Where the cables leave a robot's upper arm at the elbow, a cover must close the round access opening, 112 mm across, and carry the cable conduit. The arm offers a machined face 146 mm across with six M5 threads on a 128 mm circle. Centred on the opening, the conduit's fitting has a 60 mm square flange with four M4 screws on a 47 mm square, and the cables pass through a grommet made for a 50 mm hole. The fitting tugs at its screws each time the elbow moves. The joint must keep out dust and splashes to IP54, on 400 arms a year.

A flat disc does this job, so it is laser cut from 5052 aluminium sheet and needs no tooling. It is 142 mm across, which covers the 112 mm opening with 15 mm all round and stays inside the 146 mm machined face.

The fitting's screws decide the thickness. Nobody can reach a nut behind the cover once it is on, so the sheet itself carries the M4 threads. At 6 mm they engage over one and a half diameters, which soft aluminium needs under a load that keeps tugging. A 3 mm sheet would give only four turns.

The 50 mm hole and the six 5.5 mm screw holes are cut with the outline. The four threads are drilled and tapped afterwards. The plain flat back lies on a bead of silicone, which seals it without a groove. The edges are deburred and the disc is painted.

The model, in OpenSCAD:

```openscad
// Hub cover.

$fn = 192;

CLEAR_M5 = 5.5;
TAP_M4 = 4;
PLATE_THICK = 6;
HARNESS_HOLE = 50;
FITTING_PITCH = 47;
OPENING = 112;

module fitting_screws() {
    for (u = [-1, 1], v = [-1, 1])
        translate([u, v] * FITTING_PITCH / 2)
            children();
}

module hub_cover_flat(opening) {
    difference() {
        circle(opening / 2 + 15);
        circle(d = HARNESS_HOLE);
        for (i = [0 : 5])
            rotate(i * 60)
                translate([opening / 2 + 8, 0])
                    circle(d = CLEAR_M5);
        fitting_screws()
            circle(d = TAP_M4);
    }
}

linear_extrude(PLATE_THICK)
    hub_cover_flat(OPENING);
```
